This plate is the frame of a parking fork in a dry robot cell: it bolts to a stand and carries a 5 kg tool in a round holder 63 mm across, centred 135.5 mm ahead of the plate's rear edge and up to 2 mm off line as it arrives. From that edge (x) and the centre line (y), in mm, it takes M6 screws to the stand at (8, ±50), 9.98 mm pivot spigots at (66, ±32.5), 6 mm stop dowels at (28.5, ±48.5), and M4 screws at (45.5, ±65.5), (48, ±18.5), (62.5, ±18.5), (46, ±8) and (67, ±8), while two jaws rest on it beside the holder. On the centre line a 6.8 mm plunger moves its tip from x = 96.5 to 82.2, with a 6.5 mm spring behind it seated at x = 13, and a linkage 21 mm wide swings through the plate from x = 76 forward; 1,000 plates a year, 450 g each at most.

The plate is a cantilever: 50 N at 127.5 mm from the M6 screws makes 6.4 N m. Aluminium 6061-T6, 10 mm thick, bends about 0.1 mm under that and weighs some 0.35 kg; steel would weigh over 1 kg.

The thickness also houses the plunger. Its 7 mm bore runs 62 mm back from the notch and leaves 1.5 mm of wall above and below. The notch is 34 mm wide, which clears the linkage by 6.5 mm a side, and opens into a throat 74 mm wide at its mouth, which clears a centred holder by 5.5 mm a side as it enters. Two prongs beside the throat run out to x = 161 and support the jaws.

A laser-cut blank is drilled and milled, and the long bore is drilled in a jig. The pivot holes are reamed to 10 mm and the dowel holes to 5.97 mm for a press fit. The notch has 3 mm corners for the cutter, and the outer edges are broken by 0.5 mm.

CAD program (CadQuery, mm):

```python
"""Base plate."""

from math import radians, sqrt, tan
import cadquery as cq

BASE_T = 10
HALF_WIDTH = 70
SHOULDER_X = 46
WAIST = (102, 47.5)
ELBOW = (136, 49.5)
PRONG_X, PRONG_TIP = 161, 1.6
CORNER_R, BLEND_R, PRONG_R = 4, 10, 0.7
THROAT_Y, THROAT_X, THROAT_R = 37, 145, 70
NOTCH_X, NOTCH_Y, NOTCH_R = 75, 17, 3
EDGE = 0.5
MOUNT_AT, MOUNT_D = (8, 50), 6.6  # M6 clearance, ISO 273 medium
STOP_AT = (28.5, 48.5)
STOP_D = 6
STOP_HOLE = STOP_D - 0.03  # press fit for an m6 dowel
SPACER_AT = (45.5, 65.5)
PIVOT_AT, PIVOT_HOLE = (66, 32.5), 10  # reamed H7 for the sleeve's spigot
M4 = 4
BRACKET_SCREWS = [(48, 18.5), (62.5, 18.5)]
BLOCK_SCREWS = [(46, 8), (67, 8)]  # either side of the plunger's bore
PLUNGER_BORE, PLUNGER_DEPTH = 7, 62  # in the base, behind the notch; it guides the whole return spring
DRILL_CONE = tan(radians(31))  # rise of a 118 degree point


def both_sides(*points):
    return [(x, side * y) for x, y in points for side in (-1, 1)]


def corners(body, *points):
    """The upright edges of the plate at these points of its outline."""
    return body.newObject(
        [body.edges(cq.selectors.NearestToPointSelector((x, y, BASE_T / 2))).val() for x, y in points]
    )


def drilled(diameter, depth):
    """The room that a twist drill leaves, along -x from its mouth."""
    r = diameter / 2
    return (
        cq.Workplane("XY")
        .polyline([(0, 0), (0, r), (-depth, r), (-depth - r * DRILL_CONE, 0)])
        .close()
        .revolve(360, (0, 0, 0), (1, 0, 0))
    )


throat_root = THROAT_X - sqrt(THROAT_R**2 - (THROAT_R - THROAT_Y + NOTCH_Y) ** 2)
prong_tip = [(PRONG_X, THROAT_Y + PRONG_TIP), (PRONG_X, THROAT_Y)]

base = (
    cq.Workplane("XY")
    .moveTo(0, 0)
    .lineTo(0, HALF_WIDTH)
    .lineTo(SHOULDER_X, HALF_WIDTH)
    .lineTo(*WAIST)
    .lineTo(*ELBOW)
    .lineTo(*prong_tip[0])
    .lineTo(*prong_tip[1])
    .lineTo(THROAT_X, THROAT_Y)
    .tangentArcPoint((throat_root, NOTCH_Y), relative=False)
    .lineTo(NOTCH_X, NOTCH_Y)
    .lineTo(NOTCH_X, 0)
    .close()
    .extrude(BASE_T)
    .mirror("XZ", union=True)
)
base = corners(base, *both_sides((0, HALF_WIDTH))).fillet(CORNER_R)
base = corners(base, *both_sides((SHOULDER_X, HALF_WIDTH), WAIST, ELBOW)).fillet(BLEND_R)
base = corners(base, *both_sides(*prong_tip)).fillet(PRONG_R)
base = corners(base, *both_sides((NOTCH_X, NOTCH_Y))).fillet(NOTCH_R)
base = base.faces("|Z").edges().chamfer(EDGE)

for places, diameter in (
    (both_sides(MOUNT_AT), MOUNT_D),
    (both_sides(STOP_AT), STOP_HOLE),
    (both_sides(PIVOT_AT), PIVOT_HOLE),
    (both_sides(SPACER_AT, *BRACKET_SCREWS, *BLOCK_SCREWS), M4),
):
    base = base.faces(">Z").workplane(origin=(0, 0, 0)).pushPoints(places).hole(diameter)

result = base.cut(drilled(PLUNGER_BORE, PLUNGER_DEPTH).translate((NOTCH_X, 0, BASE_T / 2)))
```
